We need the outer shell of a toy robot's left leg, rigid from hip to ankle. Take the hip axis and the leg's split plane as zero. A 4 mm steel shaft at the hip ends 11 mm out. The ankle is 110 mm down and 12 mm back; there the foot's outer wall lies 15.6 to 17.6 mm out, with an 8.3 mm bore to turn on. This wall closes the end of a round barrel, 15 mm across, that rises from the foot into the leg. The inner shell brings tubes for 2.3 mm screws at the ankle, at 46 mm down and 2.5 mm forward, and at 12 mm down and 11 mm forward. The first two meet their bosses 5 mm out, the last 4 mm out. A strut swings close behind the leg, 6 mm to this side of the plane; from 62 mm down it widens, to 10.6 mm at 71 mm down. With its wrist straight, the robot's hand passes the thigh 19 mm out. Round caps with 4.1 mm pegs cover hip, knee and ankle. A child may push the ankle fore and aft with 30 N. Build rate is 30,000 a year.

Nothing moves between hip and ankle, so thigh and shin are one ABS shell with 2 mm walls, and the bent knee is moulded in. That leaves no knee joint to resist the 1.9 N m that 30 N makes there, 64 mm above the ankle; at the hip it makes 3.3 N m.

The thigh's face is 16 mm out, 3 mm clear of the hand while its wrist is straight. A post at the hip takes the end of the steel shaft in a slightly tapered bore, which the hip cap's peg closes from outside.

At the ankle, a 7.9 mm spigot turns in the foot's bore, under a round ear that clears the foot's wall by 0.3 mm. The same spigot carries a screw boss inward, so the inner shell ties the leg together through the foot. Two more bosses hold the knee and the front of the thigh.

The back is slotted for the strut, with about 0.6 to 1.1 mm to spare on each flank. Three 4.2 mm holes take the caps' pegs. The mould's core rises under the ear to free it.

The part in FreeCAD (millimetres):

```python
"""Left leg outer.

x runs outward, y to the back, z up. The split plane is x = 31, and the hip axis lies at y = 0, z = 151.
"""

import FreeCAD as App
import Part
from FreeCAD import Vector
from math import radians, sin, tan

WALL = 2.0
DRAFT = 1.0
PILOT_D = 1.8
BOSS_D = 5.0
HIP = (0, 151)
KNEE = (-2.5, 105)
ANKLE = (12, 41)
LEG_X = 31
HIP_SHAFT = 4
THIGH = [(0, 164.3, 14), (-20.5, 159.6, 11), (-20.5, 130, 60), (-15.5, 96, 6), (5, 96, 6), (6.5, 114, 14), (16.5, 136, 24), (16.5, 160.6, 10)]
SHIN = [(-13, 109), (-17.8, 105), (-18.2, 96), (-5, 43.6), (14, 44.5), (35, 49.5), (3, 109)]
THIGH_X = 47
SHIN_X = (47.5, 49.5)  # side faces at the knee and at the ankle
LEG_SCREW = (-11, 139)
ANKLE_D, BARREL_R, EAR_R = 8, 7.5, 11
CAP_PEG_D = 4.1
EAR_FACES = (48.9, 53.2)
LEG_SEATS = [(KNEE, 36), (ANKLE, 36), (LEG_SCREW, 35)]
CAP_SEATS = [(HIP, THIGH_X, 4.7), (KNEE, SHIN_X[0] + 0.6, 3.7), (ANKLE, EAR_FACES[1], 6)]  # place, face, depth


def spot(axis, h, u, v):
    """The point (u, v) of an outline that lies at h along the axis."""
    return Vector(h, u, v) if axis == "x" else Vector(u, h, v)


def inset(outline, by):
    """The outline with its edges moved inward, all alike or each by its own amount."""
    count = len(outline)
    by = by if isinstance(by, (list, tuple)) else [by] * count
    points = [Vector(p[0], p[1], 0) for p in outline]
    hand = 1 if sum(points[i - 1].cross(points[i]).z for i in range(count)) > 0 else -1
    moved = []
    for i, p in enumerate(points):
        a, b = (p - points[i - 1]).normalize(), (points[(i + 1) % count] - p).normalize()
        turn = a.cross(b).z
        q = p + (b * by[i - 1] - a * by[i]) * (hand / turn)
        r = outline[i][2] if len(outline[i]) > 2 else 0
        moved.append((q.x, q.y, max(r - min(by[i - 1], by[i]) * (1 if turn * hand > 0 else -1), 0.3) if r else 0))
    return moved


def contour(axis, h, outline):
    """The outline as a wire of lines and corner arcs."""
    points, corners, edges = [spot(axis, h, *p[:2]) for p in outline], [], []
    for i, p in enumerate(points):
        r = outline[i][2] if len(outline[i]) > 2 else 0
        a, b = (points[i - 1] - p).normalize(), (points[(i + 1) % len(points)] - p).normalize()
        half = a.getAngle(b) / 2
        corners.append((p + a * (r / tan(half)), p + (a + b).normalize() * (r / sin(half) - r), p + b * (r / tan(half))) if r else (p,))
    for before, corner in zip(corners[-1:] + corners, corners):
        if (corner[0] - before[-1]).Length > 1e-5:
            edges.append(Part.LineSegment(before[-1], corner[0]).toShape())
        if len(corner) > 1:
            edges.append(Part.Arc(*corner).toShape())
    return Part.Wire(edges)


def stack(axis, *levels):
    """A ruled loft through outlines, each given with its place along the axis."""
    return Part.makeLoft([contour(axis, h, outline) for h, outline in levels], True, True)


def prism(axis, outline, h0, h1, draft=DRAFT):
    """The outline at h0, extruded to h1 and narrowing by the draft."""
    if not draft:
        return Part.Face(contour(axis, h0, outline)).extrude(spot(axis, h1 - h0, 0, 0))
    return stack(axis, (h0, outline), (h1, inset(outline, abs(h1 - h0) * tan(radians(draft)))))


def spun(at, profile):
    """A profile of corners (r, x) or (r, x, radius), revolved about the line along x through a point."""
    flat = Part.Face(contour("y", at[0], [(p[1], at[1] + p[0], *p[2:]) for p in profile]))
    return flat.revolve(Vector(0, at[0], at[1]), Vector(1, 0, 0), 360)


def post(at, d, h0, h1, draft=0.6):
    """A round post or hole of diameter d at h0, narrowing toward h1 by the draft."""
    return spun(at, [(0, h0), (d / 2, h0), (d / 2 - abs(h1 - h0) * tan(radians(draft)), h1), (0, h1)])


def past(point, normal, t=0.0):
    """All that lies outside a plane, which is moved inward by t."""
    normal = Vector(*normal).normalize()
    box = Part.makeBox(200, 200, 100, Vector(-100, -100, 0))
    place = App.Placement(Vector(*point) - normal * t, App.Rotation(Vector(0, 0, 1), normal))
    return box.transformed(place.toMatrix())


def boss(at, seat, length=30, d=BOSS_D):
    """A screw boss from its seat toward the wall that it stands on."""
    return post(at, d, seat, seat + length, -0.6)


def pilot(at, seat, depth=18):
    """The drafted hole for a tapping screw, with a lead-in."""
    r = PILOT_D / 2
    return spun(at, [(0, seat - 1), (1.2, seat - 1), (1.2, seat), (r, seat + 0.3), (r - depth * tan(radians(0.55)), seat + depth), (0, seat + depth)])


def thigh(t=0.0):
    face, outline = THIGH_X - t, inset(THIGH, t)
    bevel = [k - 0.5 * t for k in (3.5, 6, 5.5, 1.5, 1.5, 2.5, 3, 3)]
    body = stack("x", (LEG_X - bool(t), outline), (face - (6.5 - 0.5 * t), inset(outline, 0.2)), (face, inset(outline, bevel)))
    if t:
        return body
    # the rims at both ends of the bevel
    rims = [e for e in body.Edges if e.BoundBox.XLength < 0.1 and e.BoundBox.XMin > LEG_X + 0.1]
    return body.makeFillet(3.5, rims)


def shin(t=0.0):
    knee, ankle = SHIN_X
    outline = inset(SHIN, [t if k not in (3, 4) else -2 * t for k in range(7)])
    body = prism("x", outline, LEG_X - bool(t), LEG_X + 24)
    side = past((knee, 0, KNEE[1]), (KNEE[1] - ANKLE[1], 0, ankle - knee), t)
    front = past((LEG_X + 9, -18, 96), (0.62, -0.76, -0.145), t)
    kneecap = past((LEG_X + 12.5, -17.8, 102), (1, -1.1, 0.1), t)
    body = body.cut([side, front, kneecap])
    if t:
        return body
    creases = [e for e in body.Edges if e.CenterOfMass.x > LEG_X + 0.1 and e.CenterOfMass.z > 51]
    return body.makeFillet(0.8, creases)


def knee_pad():
    """The false pivot at the knee."""
    top = SHIN_X[0] + 0.6
    return spun(KNEE, [(0, LEG_X), (8.25, LEG_X), (8, top, 0.4), (0, top)])


def ankle_ear(t=0.0):
    under, top = EAR_FACES
    under -= 3 * bool(t)
    return spun(ANKLE, [(0, under), (EAR_R - 1.6 * t, under), (EAR_R - 0.5 - 1.6 * t, top - t, 0 if t else 1), (0, top - t)])


def leg(t=0.0):
    if t:
        return thigh(t).fuse([shin(t), ankle_ear(t)])
    return thigh().fuse([shin(), knee_pad(), ankle_ear()])


def leg_openings():
    """The groove for the strut and the room for the foot's barrel; both are open to the parting."""
    groove = [(7.3, 120), (6.9, 92), (12, 86), (12.3, 38), (-12.3, 38), (-12, 86), (-6.9, 92), (-7.3, 120)]
    behind = prism("x", [(1.5, 107), (22, 62), (22, 38), (45, 38), (45, 107)], 0, 60, 0)
    slot = prism("y", [(LEG_X + x, z) for x, z in groove], -5, 45, 0).common(behind)
    return [slot, post(ANKLE, 2 * (BARREL_R + 0.4), LEG_X - 1, EAR_FACES[0] + 0.7, 0)]


def leg_half():
    ankle, others = LEG_SEATS[1], LEG_SEATS[::2]
    half = leg().cut([leg(WALL), *leg_openings()])
    half = half.fuse([post(ANKLE, ANKLE_D - 0.1, 44.6, EAR_FACES[1] - 1, -0.55), boss(*ankle, 10)])

    # bosses, ended inside the wall that they run into
    inside = leg(1.3)
    bosses = [boss(HIP, 35, d=7.6), post(KNEE, 7.4, 43.6, 50, -0.6), *(boss(*seat) for seat in others)]
    half = half.fuse([b.common(inside) for b in bosses])

    holes = [pilot(*seat, depth) for seat, depth in zip(LEG_SEATS, (7.2, 9, 10.4))]
    holes.append(post(HIP, HIP_SHAFT + 0.35, 34, THIGH_X - CAP_SEATS[0][2], 0.55))
    half = half.cut(holes)
    half = half.cut([post(at, CAP_PEG_D + 0.1, face, face - depth, 0.55) for at, face, depth in CAP_SEATS])
    return half.removeSplitter()


result = leg_half()
Part.show(result)
```
